Each of the drone's four arm stems is gripped between two decks by a split clamp; this is the lower half. Datum: the stem's axis at the clamp's middle, x along the stem and outward. The stem is an octagonal tube, 22 mm over the flats, with flats 12 mm wide above and below. The lower deck's top face lies 16 mm under the axis. The upper half stops 0.5 mm above the axis. It has M3 threads at x ±21, y ±14, and 3.03 mm dowel holes, 6 mm deep, at x 15, y ±14. The deck has clearance holes under the threads. At full thrust, 120 N pulls up on the stem 484 mm out. The two halves must not slide on each other. We build 200 a year.

120 N at 484 mm is 58 N m, which the clamp must take as a couple along the stem. I make it 52 mm long and mill it from 6061. The seat is cut from the parting face. It bears on the tube's lower flat and its two slanting flanks, with 0.1 mm free at each side, so tightening centres the stem. The parting face stops 0.5 mm short of the axis, which leaves a 1 mm gap to the other half and keeps the grip on the tube.

A 28 x 10 mm window through the floor leaves full bearing on the last 12 mm at each end, where the couple acts. Four 3.4 mm holes pass the bolts up from under the deck. Two 3 mm dowels are pressed in here and slide into the upper half. They carry the shear, so clamp and decks bend as one box. Between the bolts the body narrows from 35 to 27 mm.

The model, in FreeCAD:

```python
"""Root bottom. The origin is on the stem's axis at the clamp's middle, x outward. It is drawn upside down: z points down, toward the lower deck."""

import math

import FreeCAD as App
import Part
from FreeCAD import Vector

ROOT_H = 16
CLEAR = {2.5: 2.9, 3: 3.4, 4: 4.5, 5: 5.5, 6: 6.6}
TUBE = 22
TUBE_CHAMFER = 5
SLEEVE = 27
SIDE_PLAY = 0.1
SPLIT = 0.5
ROOT_L = 52
ROOT_HALF = 17.5
ROOT_BOLT_X = 21
ROOT_BOLT_Y = 14
ROOT_DOWEL_X = 15
DOWEL_D = 3
DOWEL_PILOT = 2.8
DOWEL_DEPTH = 6


def both(*points):
    """Each point and its twin on the other side of the stem."""
    return [(x, side * y) for x, y in points for side in (1, -1)]


def corners(x, y, at=(0, 0)):
    return [(at[0] + a * x, at[1] + b * y) for a in (1, -1) for b in (1, -1)]


CLAMP_BOLTS = corners(ROOT_BOLT_X, ROOT_BOLT_Y)
CLAMP_DOWELS = both((ROOT_DOWEL_X, ROOT_BOLT_Y))


def outline(points, z=0):
    """A polygon of (x, y, corner radius)."""
    arcs = []
    for i, (x, y, radius) in enumerate(points):
        corner = Vector(x, y, z)
        before = points[i - 1]
        after = points[(i + 1) % len(points)]
        u = (Vector(before[0], before[1], z) - corner).normalize()
        v = (Vector(after[0], after[1], z) - corner).normalize()
        angle = u.getAngle(v) / 2
        setback = radius / math.tan(angle)
        middle = (u + v).normalize() * (radius / math.sin(angle) - radius)
        arcs.append((corner + u * setback, corner + middle, corner + v * setback))
    edges = []
    for i, arc in enumerate(arcs):
        edges.append(Part.Arc(*arc).toShape())
        edges.append(Part.LineSegment(arc[2], arcs[(i + 1) % len(arcs)][0]).toShape())
    return Part.Face(Part.Wire(edges))


def symmetric(half):
    return half + [(p[0], -p[1], *p[2:]) for p in reversed(half) if p[1]]


def channel(play=0.0):
    """The seat of the octagonal tube: it bears on floor and flanks, and is free at the sides."""
    wall, floor, flat = TUBE / 2 + SIDE_PLAY + play, TUBE / 2 + play, TUBE / 2 - TUBE_CHAMFER + play / 2
    knee = floor - (wall - flat)
    return [(wall, -knee), (wall, knee), (flat, floor), (-flat, floor), (-wall, knee), (-wall, -knee), (-flat, -floor), (flat, -floor)]


def drill(shape, d, z0, z1, at):
    for x, y in at:
        shape = shape.cut(Part.makeCylinder(d / 2, z1 - z0, Vector(x, y, z0)))
    return shape


def block(x0, x1, y0, y1, z0, z1, radius):
    points = [(x0, y0, radius), (x1, y0, radius), (x1, y1, radius), (x0, y1, radius)]
    return outline(points, z0).extrude(Vector(0, 0, z1 - z0))


def root_half():
    """Half of the long clamp that holds a stem between the decks. Two dowels pass the shear from half to half, so that clamp and decks bend as one box."""
    end, waist, front, back = ROOT_L / 2, SLEEVE / 2, ROOT_DOWEL_X - 3.5, 5 - ROOT_BOLT_X
    slope = ROOT_HALF - waist
    plan = [(end, ROOT_HALF, 2), (front, ROOT_HALF, 2), (front - slope, waist, 4.5), (back + slope, waist, 4.5), (back, ROOT_HALF, 2), (-end, ROOT_HALF, 2)]
    half = outline(symmetric(plan), SPLIT).extrude(Vector(0, 0, ROOT_H - SPLIT))
    seat = [Vector(-end, y, z) for y, z in channel()]
    half = half.cut(Part.Face(Part.makePolygon(seat + seat[:1])).extrude(Vector(ROOT_L, 0, 0)))
    half = half.cut(block(-14, 14, -5, 5, 0, ROOT_H, 4.5))
    return drill(half, DOWEL_PILOT, 0, SPLIT + DOWEL_DEPTH + 1, CLAMP_DOWELS)


clamp = root_half()
clamp = drill(clamp, CLEAR[3], 0, ROOT_H, CLAMP_BOLTS)
clamp = drill(clamp, DOWEL_D, 0, SPLIT + DOWEL_DEPTH, CLAMP_DOWELS)

result = clamp.removeSplitter()
Part.show(result)
```
